- Lower leg of a walking robot, from knee servo to rubber foot, for the right side. Make 15 a year.
- Datum: the knee axis (y) at the servo's middle. With the leg folded, the thigh runs straight down from here (-z).
- Knee servo: horn face at y = 20.5, four M2 on a 16 mm circle; opposite, a washer ends at y = -20.4 and a 7.8 mm bush ends in a flange at -24.7.
- Thigh: 33 mm wide in x, 40.2 mm across in y, reaching 88.5 mm down.
- Travel: from 8 degrees past parallel with the thigh to 142 degrees open.
- Foot: bought rubber cap, 18 mm across, bore 11 x 24 mm. Its ball's centre belongs at x = 40, z = -125.5; its mouth at z = -103.
- Load: servo stall, 1.39 N m. Rough, dusty ground.

The folded leg sets the form. The shin has to lie beside a thigh 33 mm wide and close 8 degrees further, so it runs 40 mm out from the knee axis. Two cheeks, 41 mm apart inside, span the servo, bend down at an elbow of 32 mm radius and draw together into a shin about 10 mm thick above the foot.

It is PETG, printed on the shin's front edge, so that the layers run along the shin and bending does not pull them apart there. From knee to elbow the cheeks rise from the bed at 67 degrees, and there bending does pull on the layers. The cheeks are about 4 mm thick and at least 18 deep below the elbow. The horn's cheek alone takes the torque: 1,390 N mm / (4 x 18² / 6) = 6.4 MPa at stall. Between horn and elbow it is at least 24 deep: 1,390 / (4 x 24² / 6) = 3.6 MPa, mostly across the layers, where well-fused PETG holds some 20 MPa.

The foot's peg is 12 mm across for an 11 mm bore and has two barbs 0.4 mm high; the stretched rubber grips behind them. The idler bore is reamed to 8 mm, and the cheeks' tips flare to slide over the servo. A shallow groove marks the seam on the front; on the back the gap between the cheeks itself runs down to the foot.

The model, in build123d:

```python
"""Right tibia."""

from math import cos, radians, sin
from build123d import *

M2_CLEAR = 2.3
LEAD_IN = 0.5
HORN_PCD = 16
SHIN_OFFSET, SHIN_DROP = 40, 125.5  # from the knee to the centre of the foot's ball
FORK_IN, CHEEK_T, IDLER_BORE, HORN_BORE = 20.5, 4, 8, 6
FORK_OUT = FORK_IN + CHEEK_T
TIBIA_EYE_R, TIBIA_SLOPE, ELBOW_R, SHIN_W, SHIN_END = 12, 23, 32, 18, 103
TIBIA_BACK = [(-5, -10.9), (10, -19), (22, -31), (27, -50), (28.5, -77)]
FORK_SLANT, FORK_BEND, FORK_ROOT, SHIN_T, TIBIA_BLEND = 39, 29, 98, 10, 1
FORK_OUTSIDE, FORK_INSIDE = [(41, 21.5), (54, 15.5), (69, 9.8), (85, 6)], [(40, 17.6), (53, 11.2), (68, 5.4), (89, 0.9)]
SHIN_SEAM, SEAM_FROM = 1.2, 76
PEG_D, PEG_L, BARB_H, BARB_L, BARBS = 12, 24, 0.4, 2, (8, 16)
HANGING = (Align.CENTER, Align.CENTER, Align.MAX)


def drill_fork(horn_side):
    """Both cheeks of a fork; the plane lies midway, with z toward the horn. AX-12A horn: four M2 on a 16 circle."""
    with BuildSketch(horn_side.offset(FORK_IN)) as holes:
        Circle(HORN_BORE / 2)
        with PolarLocations(HORN_PCD / 2, 4):
            Circle(M2_CLEAR / 2)
    extrude(holes.sketch, CHEEK_T, mode=Mode.SUBTRACT)
    with Locations(horn_side.reverse().offset(FORK_OUT)):
        CounterSinkHole(IDLER_BORE / 2, IDLER_BORE / 2 + LEAD_IN, CHEEK_T, 90)


hand = 1

front, slope = SHIN_OFFSET + SHIN_W / 2, radians(TIBIA_SLOPE)
crown = (TIBIA_EYE_R * sin(slope), TIBIA_EYE_R * cos(slope))
elbow = (front, (TIBIA_EYE_R - front * sin(slope)) / cos(slope))
with BuildPart() as part:
    with BuildSketch(Plane.XZ) as side:
        with BuildLine():
            shin = Polyline(crown, elbow, (front, -SHIN_END), (front - SHIN_W, -SHIN_END))
            Spline(*TIBIA_BACK, shin @ 1)
            ThreePointArc(TIBIA_BACK[0], (-TIBIA_EYE_R, 0), crown)
        make_face()
        fillet(side.vertices().sort_by_distance(elbow)[0], ELBOW_R)
    extrude(amount=FORK_OUT + 1, both=True)
    with BuildSketch(Plane.XY.rotated((0, FORK_SLANT, 0))):
        with BuildLine():
            outside = Spline((FORK_BEND, FORK_OUT), *FORK_OUTSIDE, (FORK_ROOT, SHIN_T / 2), tangents=[(1, 0), (1, 0)])
            inside = Spline((FORK_BEND, FORK_IN), *FORK_INSIDE, tangents=[(1, 0), (1, -0.3)])
            crotch = TangentArc(inside @ 1, (FORK_INSIDE[-1][0] + 1, 0), tangent=inside % 1)
            tip = -TIBIA_EYE_R - LEAD_IN
            Polyline(outside @ 0, (tip, FORK_OUT), (tip, FORK_IN + LEAD_IN), (tip + 4 * LEAD_IN, FORK_IN), inside @ 0)
            Polyline(outside @ 1, (SHIN_DROP, SHIN_T / 2), (SHIN_DROP, 0), crotch @ 1)
        make_face()
        mirror(about=Plane.XZ)
    extrude(amount=SHIN_END, both=True, mode=Mode.INTERSECT)
    flanks = part.faces().filter_by(lambda face: face.normal_at().Y * face.center().Y > 1)
    edges = [edge for flank in flanks for edge in flank.edges() if edge.center().Z > 1 - SHIN_END]
    fillet([edge for edge in edges if edges.count(edge) == 1], TIBIA_BLEND)  # round the rim of each cheek
    with BuildSketch(Plane.XY.offset(-SHIN_END)), Locations((front, 0), (front - SHIN_W, 0)):  # the cheeks' seam runs on into the foot
        RegularPolygon(SHIN_SEAM, 4)
    extrude(amount=SHIN_END - SEAM_FROM, mode=Mode.SUBTRACT)
    with Locations((SHIN_OFFSET, 0, -SHIN_END)):
        Cylinder(PEG_D / 2, PEG_L, align=HANGING)
        with Locations(*[(0, 0, -down) for down in BARBS]):
            Cone(PEG_D / 2, PEG_D / 2 + BARB_H, BARB_L, align=HANGING)
    chamfer(part.edges().sort_by(Axis.Z)[0], 2 * LEAD_IN)
    drill_fork(Plane((0, 0, 0), x_dir=(cos(slope), 0, -sin(slope)), z_dir=(0, hand, 0)))

result = part.part
```
